- Carries a powered left knee's gearing, motor and electronics; 110 Nm peak, 130 Nm against the locked brake, splashes. 30 a year.
- Datum: joint axis; x rearward, y up, z outward from the inner face; mm.
- Roller ring Ø86, z 1–9. Retainer Ø112: twelve M4 on Ø100 from 22.5°, Ø5 dowel at 217.5°.
- Spline Ø85 from z 19: twelve M3 on Ø75 from 15°. Rotating parts: Ø75 to z 12, Ø62 above.
- Rail, inner face: M4 at x ±21.5, y −70/−172/−250; Ø6 dowels at x 0, y −70/−148.
- Motor Ø90, z 4–31, y −124.7; its plate at z 31: M4 at x ±40, y −89.7/−159.7.
- Board at z 8: M3 at x ±41, y −181/−227; hot strip 56 × 12 at y −199, pad 1.2.
- Sockets M12/M9, inner face: x 43, y −58/−75; flats 0.8/0.6 deep, facing 45° up-forward.
- Cover, 2 thick: 120 wide, top R60, bottom y −280, corners R48, edge z 18.3; M3 at z 23: sides y −62, bottom centre.

The bearing and spline seats must stay true to each other under 130 Nm, so I mill everything from one 7075-T6 plate. A pattern for a casting would not pay at 30 a year.

A web 6.5 mm thick separates the two seats and takes the spline's M3 threads. Against the locked brake each screw carries 130 / (12 × 0.0375) = 289 N.

The floor is only 2 mm thick, which leaves 2 mm under the motor. The rail pulls hardest on its upper screws, so these sit on ribs, 16 mm wide with their tops at z 6, that run into the 10 mm shelf round the bearing. A pad of the same height takes the two sockets. Posts carry the motor plate and the board, and a raised strip at z 6.8 meets the thermal pad.

The rim is 4 mm thick. It swells where the cover screws enter, so that the lugs give 5.7 mm of thread. Inside the cover's edge a lip rises to z 21 and turns splashes away. A small hole near the bottom drains the housing.

The part in CadQuery (millimetres):

```python
"""Left knee base: drawn as a right one, with x forward, then mirrored, so that x runs rearward."""

import math
import cadquery as cq

RANGE = (0, 105)


def sin(angle):
    return math.sin(math.radians(angle))


def cos(angle):
    return math.cos(math.radians(angle))


def tan(angle):
    return math.tan(math.radians(angle))


def circle_of(diameter, count, start=0):
    return [(diameter / 2 * cos(start + 360 * k / count), diameter / 2 * sin(start + 360 * k / count)) for k in range(count)]


def pairs(x, *ys):
    return [(side * x, y) for y in ys for side in (-1, 1)]


PITCH = {4: 0.7}
CLEAR = {4: 4.5}
LEAD_IN = 0.5
HOUSING_WIDTH = 120
HOUSING_CORNER = 48
HOUSING_END = 280
FLOOR, RIM_WALL, THICK_WALL, POCKET_CORNER = 2, 4, 8.5, 5.5
RIM_TOP = 18
LIP_TOP, LIP_INSET, LUG_TOP, LUG_LENGTH, END_LUG = 21, 2.8, 27, 16, 10
SHELF_TOP, SHELF_D, BOSS_D, BOSS_TOP, THICK_WALL_END = 10, 112, 90, 23, -78
RIB_WIDTH = 16  # two ribs, as high as the sockets' pad, carry the pull of the rail's upper screws into the shelf
COVER_DRAFT = 3
COVER_SCREW_Y = -62
COVER_SCREW_Z = 23
FACE_SOCKETS = {"power": (-43, -58), "data": (-43, -75)}
SOCKET_PAD_TOP = 6
SOCKET_THREAD = {"power": 12, "data": 9}  # push-pull sizes 1B and 0B
SOCKET_FLAT, SOCKET_CLOCK = {"power": 0.8, "data": 0.6}, 45
SOCKET_PLAY = 0.1
SOCKET_CORNER = 3.1
DRAIN_X, DRAIN_RISE, DRAIN_D = 36, 18, 3.4
ROLLER_D = 86
ROLLER_Z = (1, 9)
RING_CIRCLE = 100
RING_HOLES = 12
RING_START = 15
RING_DOWEL, RING_DOWEL_ANGLE = (5, 12), 180
SEAL_D = 82
DOWEL_D = 6
WEB_BORE, WEB_UNDERSIDE = 67, 12.5
SPLINE_D, SPLINE_Z, SPLINE_SCREWS = 85, (19, 29), circle_of(75, 12, 15)
MOTOR_Y = -124.7
MOTOR_Z = (4, 31)
MOTOR_POSTS = pairs(40, -35, 35)
POST_D = 10
SERVO_Y = -204
SERVO_Z = 8
SERVO_HOLES = pairs(41, -23, 23)
HEAT_PAD_Y, HEAT_PAD_SIZE, HEAT_PAD_SEATED = -199, (56, 12, 1.5), 1.2
RAIL_WIDTH = 60
RAIL_SCREWS, RAIL_DOWELS = pairs(21.5, -70, -172, -250), [(0, -70), (0, -148)]

CENTRE = [(0, 0)]
half = HOUSING_WIDTH / 2
narrow = half - THICK_WALL
posts = [(x, MOTOR_Y + y) for x, y in MOTOR_POSTS]
board_posts = [(x, SERVO_Y + y) for x, y in SERVO_HOLES]


def about(size, middle=0):
    return middle - size / 2, middle + size / 2


def cylinders(points, diameter, z0, z1):
    return cq.Workplane("XY", origin=(0, 0, z0)).pushPoints(points).circle(diameter / 2).extrude(z1 - z0)


def block(xs, ys, zs):
    return cq.Workplane("XY", origin=(xs[0], ys[0], zs[0])).box(
        xs[1] - xs[0], ys[1] - ys[0], zs[1] - zs[0], centered=False
    )


def rounded(xs, ys, zs, radius):
    return block(xs, ys, zs).edges("|Z").fillet(radius)


def corners(xs, ys):
    return cq.selectors.BoxSelector((xs[0], ys[0], 0), (xs[1], ys[1], LUG_TOP))


def cross_hole(at, along, diameter, depth):
    return cq.Workplane(cq.Plane(origin=at, normal=along)).circle(diameter / 2).extrude(depth)


def housing(inset, z0, z1):
    side, end = half - inset, HOUSING_END - inset
    return (
        cq.Workplane("XY", origin=(0, 0, z0))
        .moveTo(side, 0)
        .threePointArc((0, side), (-side, 0))
        .lineTo(-side, -end)
        .lineTo(side, -end)
        .close()
        .extrude(z1 - z0)
        .edges("|Z and <Y")
        .fillet(HOUSING_CORNER - inset)
    )


def bay(zs):
    end = RIM_WALL - HOUSING_END
    return (
        block(about(2 * (half - RIM_WALL)), (end, THICK_WALL_END), zs)
        .edges("|Z and <Y")
        .fillet(HOUSING_CORNER - RIM_WALL)
        .edges("|Z and >Y")
        .fillet(POCKET_CORNER)
        .union(block(about(2 * narrow), (MOTOR_Y, 0), zs))
        # the wall swells under the lower lug
        .cut(cylinders([(0, THICK_WALL - HOUSING_END - LUG_LENGTH / 2)], LUG_LENGTH, *zs))
        .edges("|Z")
        .edges(corners(about(LUG_LENGTH + 2), about(2, end)))
        .fillet(POCKET_CORNER)
    )


def deep_bay(zs):
    return bay(zs).cut(cylinders(CENTRE, SHELF_D, *zs)).edges("|Z").edges(">Y").fillet(POCKET_CORNER)


def floor(zs):
    ribs, rib_end = [about(RIB_WIDTH, x) for x, _ in RAIL_SCREWS[:2]], RAIL_SCREWS[0][1] - RIB_WIDTH / 2
    # a low pad runs from the rear rib to a motor post, and takes the inlets
    x, y = posts[2][0] + POCKET_CORNER, posts[2][1] - POCKET_CORNER
    return (
        deep_bay(zs)
        .cut(rounded(ribs[1], (rib_end, 0), zs, POCKET_CORNER))
        .cut(rounded((-HOUSING_WIDTH, x), (y, 0), zs, POCKET_CORNER))
        .cut(rounded((-HOUSING_WIDTH, ribs[0][1]), (rib_end, 0), zs, POCKET_CORNER))
        .edges("|Z")
        .edges(corners(about(2, x), about(2, rib_end)) + corners(about(2, RIM_WALL - half), about(2, y)))
        .fillet(POCKET_CORNER)
        .edges("|Z")
        .edges(corners(about(RAIL_WIDTH), (-SHELF_D / 2, 0)))
        .fillet(POCKET_CORNER)
    )


def cover_screw(heading):
    """A screw hole from the cover's outside: on its front (0), rear (180) or lower end (270)."""
    inset = (COVER_SCREW_Z - RIM_TOP) * tan(COVER_DRAFT)
    if heading == 270:
        at = (0, inset - HOUSING_END, COVER_SCREW_Z)
    else:
        at = ((half - inset) * cos(heading), COVER_SCREW_Y, COVER_SCREW_Z)
    inward = (-cos(heading) * cos(COVER_DRAFT), -sin(heading) * cos(COVER_DRAFT), -sin(COVER_DRAFT))
    return cross_hole(at, inward, 3, THICK_WALL + 1)


def socket_hole(kind):
    radius = SOCKET_THREAD[kind] / 2 + SOCKET_PLAY
    flat = SOCKET_FLAT[kind] - radius
    return (
        cylinders(CENTRE, 2 * radius, 0, SHELF_TOP)
        .cut(block(about(4 * radius), (flat - radius, flat), (-1, SHELF_TOP + 1)))
        .edges("|Z")
        .edges("<Y")
        .fillet(SOCKET_CORNER)
    )


base = (
    housing(0, 0, RIM_TOP)
    .union(housing(LIP_INSET, RIM_TOP, LIP_TOP))
    .union(block(about(2 * (half - LIP_INSET)), about(LUG_LENGTH, COVER_SCREW_Y), (LIP_TOP, LUG_TOP)))
    .union(block(about(END_LUG), (LIP_INSET - HOUSING_END, THICK_WALL + 1 - HOUSING_END), (LIP_TOP, LUG_TOP)))
    .cut(bay((SHELF_TOP, LUG_TOP)))
    .cut(cylinders(CENTRE, 2 * (half - RIM_WALL), SHELF_TOP, LUG_TOP))
    .cut(deep_bay((SOCKET_PAD_TOP, SHELF_TOP)))
    .cut(floor((FLOOR, SOCKET_PAD_TOP)))
    .union(cylinders(CENTRE, BOSS_D, SHELF_TOP, BOSS_TOP))
    .union(cylinders(posts, POST_D, FLOOR, MOTOR_Z[1]))
    .union(cylinders(board_posts, 7, FLOOR, SERVO_Z))
    .union(rounded(about(HEAT_PAD_SIZE[0]), about(HEAT_PAD_SIZE[1], HEAT_PAD_Y), (FLOOR, SERVO_Z - HEAT_PAD_SEATED), 2))
)

# Seats of the crossed-roller ring and of the circular spline, both H7
seats = [(0, 0), (ROLLER_D + 2 * LEAD_IN, 0), (ROLLER_D, LEAD_IN), (ROLLER_D, ROLLER_Z[1]), (SEAL_D, ROLLER_Z[1]), (SEAL_D, WEB_UNDERSIDE),
         (WEB_BORE, WEB_UNDERSIDE), (WEB_BORE, SPLINE_Z[0]), (SPLINE_D, SPLINE_Z[0]), (SPLINE_D, BOSS_TOP - LEAD_IN),
         (SPLINE_D + 2 * LEAD_IN, BOSS_TOP), (0, BOSS_TOP)]
base = base.cut(
    cq.Workplane("XZ").polyline([(d / 2, z) for d, z in seats]).close().revolve(360, (0, 0, 0), (0, 1, 0))
)

# Where the upper link stands in the housing at the middle of the range
ring_clock = 90 + sum(RANGE) / 2

base = (
    base.cut(cylinders(SPLINE_SCREWS, 3, WEB_UNDERSIDE, SPLINE_Z[0]))
    .cut(cylinders(circle_of(RING_CIRCLE, RING_HOLES, ring_clock + RING_START), 4, 0, SHELF_TOP))
    .cut(cylinders(RAIL_DOWELS, DOWEL_D, 0, FLOOR))
    .cut(cylinders(board_posts, 3, 0, SERVO_Z))
    .cut(cylinders(RAIL_SCREWS[:2], CLEAR[4], 0, SOCKET_PAD_TOP))
    .cut(cylinders(RAIL_SCREWS[2:], CLEAR[4], 0, FLOOR))
    .cut(cylinders([(DRAIN_X, DRAIN_RISE - HOUSING_END)], DRAIN_D, 0, FLOOR))
    # Tapped holes with two pitches of core hole under the thread
    .cut(cylinders(posts, 4, MOTOR_Z[1] - 9, MOTOR_Z[1]))
    .cut(cylinders(posts, 4 - PITCH[4], MOTOR_Z[1] - 9 - 2 * PITCH[4], MOTOR_Z[1]))
)
for heading in (0, 180, 270):
    base = base.cut(cover_screw(heading))
for kind, (x, y) in FACE_SOCKETS.items():
    base = base.cut(socket_hole(kind).rotate((0, 0, 0), (0, 0, 1), 180 - SOCKET_CLOCK).translate((x, y, 0)))

ring_dowel = circle_of(RING_CIRCLE, 1, 180 - ring_clock + RING_DOWEL_ANGLE)
result = base.mirror("YZ").cut(cylinders(ring_dowel, RING_DOWEL[0], 0, SHELF_TOP))
```
